The load bed of a tracked carrier, 60 a year, weight critical. The datum is midway between the axles, with y aft and heights from the bed's underside.

It must carry 9,810 N, possibly all on one timber, 110 × 1,100 mm. Hull walls support it, 268 mm apart inside, with bars beside them, and side flanges at x 311 to 358. M6 threads lie at x ±152.5 and ±328, in five rows from y −570, every 312. M12 threads for accessories: x ±152.5, y −400 and 520. M10 threads for lashing eyes: x ±328, y 705.

Ahead of y −610 the hull, 280 wide, slopes down 20 degrees to y −766 and needs covering. The tracks, x 145 to 345, round off at the rear about y 683, 170 down, radius 143, and can move 25 aft; shield them there. Loads slide across, so nothing may snag.

Aluminium suits the weight limit: in 6 mm 5052 the bed weighs about 17 kg, against 49 in steel. The worst case is one timber between the hull walls: 9,810 / 1,100 × 268 / 4 = 598 N m per metre, or 100 MPa, about half of yield.

Cover and shields are folded from the same laser-cut sheet. The hood, 280 mm wide, bends down 20 degrees at y −610. Over the rear curve of each track a fascia folds down 90 degrees and ends 24 mm below the underside, which keeps 14 mm from the tread when the track is fully aft. Slits 6 mm wide separate the folds from the flat deck, and the inside bend radius is 10 mm.

The shields fall short: the fascias end at y 772, while the tread reaches y 826, or 851 fully aft, and runs bare behind them. Both must move back to y 860 and reach 110 mm below the underside. That keeps 15 mm from the tread when the track is fully aft, leaves it free below for stairs, and adds about 1.1 kg.

Twenty countersunk holes keep the M6 heads flush. Four 13.5 mm and two 11 mm holes open onto the accessory and eye threads.

The model, in OpenSCAD:

```openscad
// Deck.

$fn = 96;
eps = 0.01;

SIDES = [1, -1];  // left, right
DECK_TOP = 319;
DECK_T = 6;
DECK_W = 690;
DECK_FRONT = -695;
DECK_REAR = 772;
DECK_Z = DECK_TOP - DECK_T;
HOOD_Y = -610;
HOOD_ANGLE = 20;
HOOD_R = 10;
HOOD_L = 162;
HOOD_SLIT = 6;
DECK_SCREWS_Y = [for (k = [0:4]) -570 + 312 * k];
// the rear edge folds down over each track, 25 clear of the tread
FASCIA_Y = DECK_REAR - DECK_T - HOOD_R;
FASCIA_LOW = 289;
EDGE_SCREW_X = 328;
ACCESSORY_Y = [-400, 520];  // M12 fixings
EYE_Y = 705;  // lashing eyes, screwed through the deck into the side panels
HULL_X = 140;
BAR_W = 25;
BAR_X = HULL_X + BAR_W / 2;
CLEARANCE = [[6, 6.6], [10, 11], [12, 13.5]];  // screw, hole diameter
CSK = 2.24;  // ISO 10642 head, in diameters

// Radius of the clearance hole for a screw.
function clear(d) = lookup(d, CLEARANCE) / 2;

DECK_SCREWS = [for (s = SIDES, x = [BAR_X, EDGE_SCREW_X], y = DECK_SCREWS_Y) [s * x, y]];
FASCIA_W = DECK_W / 2 - HULL_X - HOOD_SLIT;
FASCIAS_X = [for (s = SIDES) s * (DECK_W - FASCIA_W) / 2];
FASCIA_L = DECK_Z - HOOD_R - FASCIA_LOW;

// A round-ended slit along y, centred.
module slit(length) {
    hull()
        for (s = SIDES)
            translate([0, s * (length - HOOD_SLIT) / 2])
                circle(d = HOOD_SLIT);
}

// The deck from above.
module deck_outline(corner = 12) {
    difference() {
        union() {
            hull() {
                for (s = SIDES)
                    translate([s * (DECK_W / 2 - corner), DECK_FRONT + corner])
                        circle(corner);
                translate([-DECK_W / 2, DECK_FRONT + corner])
                    square([DECK_W, FASCIA_Y - DECK_FRONT - corner]);
            }
            translate([0, FASCIA_Y])
                square([2 * HULL_X, 2 * (DECK_REAR - FASCIA_Y)], center = true);
        }
        translate([-HULL_X - HOOD_SLIT / 2, HOOD_Y - HOOD_L])
            square([2 * HULL_X + HOOD_SLIT, HOOD_L]);
        for (e = [[DECK_FRONT, HOOD_Y], [DECK_REAR, FASCIA_Y]], s = SIDES)
            translate([s * (HULL_X + HOOD_SLIT / 2), e[0]])
                slit(2 * (abs(e[1] - e[0]) + 10));
        for (s = SIDES, y = ACCESSORY_Y)
            translate([s * BAR_X, y])
                circle(clear(12));
        for (s = SIDES)
            translate([s * EDGE_SCREW_X, EYE_Y])
                circle(clear(10));
    }
}

// Point at radius r of the bend, turned by a, then l along the folded sheet.
function bend(r, a, l = 0) =
    [r * sin(a) + l * cos(a), r * cos(a) - HOOD_R - l * sin(a)];

// Sheet folded down from the deck, seen from the side; its root reaches into the deck.
module fold_profile(angle, length, root = 1, steps = 24) {
    polygon(concat(
        [[-root, 0], [-root, DECK_T]],
        [for (i = [0:steps]) bend(HOOD_R + DECK_T, angle * i / steps)],
        [bend(HOOD_R + DECK_T, angle, length), bend(HOOD_R, angle, length)],
        [for (i = [steps:-1:0]) bend(HOOD_R, angle * i / steps)]
    ));
}

// way: 1 folds towards the front, -1 towards the rear
module fold(y, way, angle, length, width, middles) {
    for (x = middles)
        translate([x, y, 0])
            rotate([90, 0, -90 * way])
                linear_extrude(width, center = true)
                    fold_profile(angle, length);
}

// Countersunk hole through the deck, its head at the top face.
module countersunk_hole(d) {
    r = clear(d);
    head = CSK * d / 2;
    translate([0, 0, -eps])
        cylinder(r = r, h = DECK_T + 2 * eps);
    translate([0, 0, DECK_T - (head - r)])
        cylinder(r1 = r, r2 = head + eps, h = head - r + eps);
}

difference() {
    union() {
        linear_extrude(DECK_T)
            deck_outline();
        fold(HOOD_Y, 1, HOOD_ANGLE, HOOD_L, 2 * HULL_X, [0]);
        fold(FASCIA_Y, -1, 90, FASCIA_L, FASCIA_W, FASCIAS_X);
    }
    for (p = DECK_SCREWS)
        translate(p)
            countersunk_hole(6);
}
```
